A piezo leg has a ceramic on each face of an earthed steel core. This part feeds one ceramic from beneath, and links it to the outer face of the ceramic on the other side. Two of them serve each core, crosswise, and we'd like both to be the same piece.

From the core's middle outward, the core is 80 mm wide and 7.5 thick. On each face follow an insulator 0.2 thick and 86 wide, this part, and a ceramic of 78 x 54 x 1.3 mm, silvered over 76 x 52 on both faces. The 78 mm run across the core.

Both leads are soldered on at one side of the core, 6 mm either side of its centre line. Resin is cast round it all, and ends 46.9 mm from the middle on that side. The supply is 250 V AC at 24 mA per leg. Where no insulator lies between, keep live metal 2.5 mm from the core. The stack is bonded flat in a press, with epoxy lines 0.1 mm thick between all layers; a dot of silver-filled epoxy under the middle of each ceramic makes the contact. We build 200 machines a year with three legs each: 1,200 pieces.

One piece of brass does the work of plate and link, so these need no joint between them. Brass C260 solders well and folds without cracking. It is laser cut flat from 0.4 mm foil, since the press needs a flat stack, and its tail is folded after the cure.

The plate is 76 x 52 mm, the size of the silver, and so keeps the ceramic's 1 mm border bare. The tail is 5 mm wide and runs down 44 mm from the middle, 4 mm clear of the core's side. As drawn, it spans 7.5 + 2 x 0.2 + 0.4 + 1.3 = 9.6 mm to the far ceramic, and laps 6 mm onto its silver for the solder. Five epoxy lines add 0.5 mm, so on the real stack it is folded to span 10.1 mm, and laps 5.5 mm. The bends have an inside radius of 0.6 mm and an outside radius of 1 mm, so the brass keeps its 0.4 mm all the way round. A sharp inside under the same outside would thin it to 0.15 mm there.

The tail sits 6 mm off the centre line. Turned over for the other face, the same piece puts its tail on the other side of that line, with 7 mm between the two.

The model, in FreeCAD:

```python
"""Electrode. It is bonded under one ceramic. After the cure its tail is folded to suit the stack, and soldered to the outer silver of the other.

The origin is the middle of the plate's underside, on the insulator. x runs across the core, with the tail at -x, and z points away from the core."""

import FreeCAD as App
import Part
from FreeCAD import Vector

CORE_W = 80
CORE_T = 7.5
CERAMIC_W = 78
CERAMIC_L = 54
CERAMIC_T = 1.3
CERAMIC_BORDER = 1
FOIL_W, FOIL_L, FOIL_T, FOIL_CORNER, FOIL_BEND_R = CERAMIC_W - 2 * CERAMIC_BORDER, CERAMIC_L - 2 * CERAMIC_BORDER, 0.4, 3, 0.6
OVERHANG = 3
INSULATOR_W = CORE_W + 2 * OVERHANG
INSULATOR_T = 0.2
TAIL_W, TAIL_Y, TAIL_X, TAIL_LAP = 5, 6, INSULATOR_W / 2 + 1, 6
TAIL_SPAN = CORE_T + 2 * INSULATOR_T + FOIL_T + CERAMIC_T


def electrode_foil():
    foil = Part.makeBox(FOIL_W, FOIL_L, FOIL_T, Vector(-FOIL_W / 2, -FOIL_L / 2, 0))
    corners = [e for e in foil.Edges if abs(e.Length - FOIL_T) < 1e-6]
    return foil.makeFillet(FOIL_CORNER, corners)


root, tip, far = -FOIL_W / 2, TAIL_LAP - FOIL_W / 2, -TAIL_SPAN - FOIL_T
points = [(root, FOIL_T), (-TAIL_X - FOIL_T, FOIL_T), (-TAIL_X - FOIL_T, far), (tip, far), (tip, far + FOIL_T),
          (-TAIL_X, far + FOIL_T), (-TAIL_X, 0), (root, 0), (root, FOIL_T)]
profile = Part.makePolygon([Vector(x, -TAIL_Y - TAIL_W / 2, z) for x, z in points])
tail = Part.Face(profile).extrude(Vector(0, TAIL_W, 0))
outer = [e for e in tail.Edges
         if abs(e.CenterOfMass.x + TAIL_X + FOIL_T) < 1e-6 and abs(e.Length - TAIL_W) < 1e-6]
tail = tail.makeFillet(FOIL_BEND_R + FOIL_T, outer)
inner = [e for e in tail.Edges
         if abs(e.CenterOfMass.x + TAIL_X) < 1e-6 and abs(e.Length - TAIL_W) < 1e-6]
tail = tail.makeFillet(FOIL_BEND_R, inner)

result = electrode_foil().fuse(tail).removeSplitter()
Part.show(result)
```
